This is the outer skin of a bench hot plate's case: front, deck, riser, sloping console face and roof. 150 a year. x is from mid-width, y from the front, z from the bottom cover's underside, in mm.
- Case 200 wide; deck top z 20, riser y 160 up to z 60, slope 52° from horizontal, roof z 140, rear end y 278.5.
- Side plates carry it from inside and must seat on the bottom cover, top z 1.52.
- A 200 × 155 insulating slab lies on the deck from y 0, below a 250 °C plate. Keep heat out of front and sides.
- 8 mm guide pins at x ±30, y 37.5 and 117.5 move 0.23 outward from (0, 77.5); 12 mm springs push up around them, 70 N each.
- Access from below to x ±21, y 55 to 100, and to x −61, 0, 17, 61 at y 148.
- Riser grommets at z 45: 14 mm holes at x −61, 0, 61; 6 mm at x 17.
- Recess window 176 × 78, its middle 49.5 up the slope.
- Hand load 200 N.

One strip of 1.52 mm DC01 steel, laser cut and bent four times, gives all five faces without a seam across the front or console. The square bends have a 1 mm inside radius, the two at the slope 6 mm.

Heat decides the deck. Whatever touches the slab carries heat to the front and sides, so I cut three windows and keep only a rim and two 20 mm rails. The guide pins pass through the rails, where the springs need metal to push on. The windows also give the access asked for from below.

Each pin has a slot 9.3 × 8.3 mm, pointing at the plate's centre. An 8 mm pin has 0.65 mm each way along it, enough for 0.23 mm of growth, but only 0.15 mm across, so the plate stays centred.

The front wall stops 0.5 mm above the bottom cover. The sides then seat first and take the load.

The part in build123d (millimetres):

```python
"""Shell. Front, deck, riser, slope and top in one strip."""

from math import atan2, degrees, radians, tan
from build123d import *

T = 1.52  # 16 gauge steel
BEND_R, SOFT_R = 1, 6  # inside radii: square bends; the slope's two bends
BEND_OUT = BEND_R + T
WIDTH, DEPTH, HEIGHT = 200, 280, 140
DECK_Z, RISER_Y, KNEE_Z, SLOPE = 20, 160, 60, 52
BROW_Y = RISER_Y + (HEIGHT - KNEE_Z) / tan(radians(SLOPE))
BACK_Y = DEPTH - T
LIP_GAP = 0.5  # the front stops short of the bottom cover, so that the sides seat on it
RECESS_W = 176
RECESS_H = 78
RECESS_UP = 49.5
PLATE_L = 155
PLATE_T = 20
SLAB_T = 15
HEATER_X, LEAD_HOLE = 61, 14  # the riser's three 14 mm holes, for the leads of the heaters in the plate
PROBE_X = 17
PROBE_HOLE = 6
LEAD_Z = DECK_Z + SLAB_T + PLATE_T / 2
PLATE_SCREW_PITCH = (60, 80)
GUIDE_SLOT = (9.3, 8.3)
DECK_RIM, DECK_OPEN_TO, RAIL_W = 10, RISER_Y - 8, 20
SLOPE_PLANE = Plane(Location((0, RISER_Y, KNEE_Z), (SLOPE, 0, 0)) * Location((0, RECESS_UP, 0)))


def pair(half, other=0):
    return [(-half, other), (half, other)]


def corners(pitch):
    return pair(pitch[0] / 2, -pitch[1] / 2) + pair(pitch[0] / 2, pitch[1] / 2)


HEATERS_X = (-HEATER_X, 0, HEATER_X)
RISER_HOLES = {**{x: LEAD_HOLE for x in HEATERS_X}, PROBE_X: PROBE_HOLE}


def case_outline(inset):
    """Side view of the case, inset from the shell's outer face."""
    bends = [((inset, DECK_Z - inset), BEND_OUT - inset),
             ((RISER_Y + inset, DECK_Z - inset), BEND_R + inset),
             ((RISER_Y + inset, KNEE_Z - inset * tan(radians(90 - SLOPE) / 2)), SOFT_R + T - inset),
             ((BROW_Y + inset * tan(radians(SLOPE) / 2), HEIGHT - inset), SOFT_R + T - inset)]
    with BuildSketch() as outline:
        Polygon((inset, T), (BACK_Y, T), (BACK_Y, HEIGHT - inset), *[at for at, _ in reversed(bends)], align=None)
        for at, radius in bends:
            fillet(outline.vertices().sort_by_distance((*at, 0))[0], radius)
    return outline.sketch


def deck_openings():
    """Three windows under the slab; the two rails between them guide the plate's screws."""
    with BuildSketch() as openings:
        with Locations((0, DECK_RIM)):
            Rectangle(WIDTH - 2 * DECK_RIM, DECK_OPEN_TO - DECK_RIM, align=(Align.CENTER, Align.MIN))
        with Locations((0, PLATE_L / 2)), GridLocations(0, PLATE_SCREW_PITCH[1], 1, 2):
            Rectangle(WIDTH, RAIL_W, mode=Mode.SUBTRACT)
        fillet(openings.vertices(), 3)
        for x, y in corners(PLATE_SCREW_PITCH):
            with Locations((x, PLATE_L / 2 + y)):
                SlotOverall(*GUIDE_SLOT, rotation=degrees(atan2(y, x)))
    return openings.sketch


with BuildPart() as shell:
    with BuildSketch(Plane.YZ):
        add(case_outline(0))
        add(case_outline(T), mode=Mode.SUBTRACT)
        Rectangle(T, T + LIP_GAP, align=Align.MIN, mode=Mode.SUBTRACT)
    extrude(amount=WIDTH / 2, both=True)
    with BuildSketch(SLOPE_PLANE):
        RectangleRounded(RECESS_W, RECESS_H, BEND_R)
    extrude(amount=-T, mode=Mode.SUBTRACT)
    with BuildSketch(Plane.XZ.offset(-RISER_Y)):
        for x, hole in RISER_HOLES.items():
            with Locations((x, LEAD_Z)):
                Circle(hole / 2)
    extrude(amount=-T, mode=Mode.SUBTRACT)
    with BuildSketch(Plane.XY.offset(DECK_Z)):
        add(deck_openings())
    extrude(amount=-T, mode=Mode.SUBTRACT)

result = shell.part
```
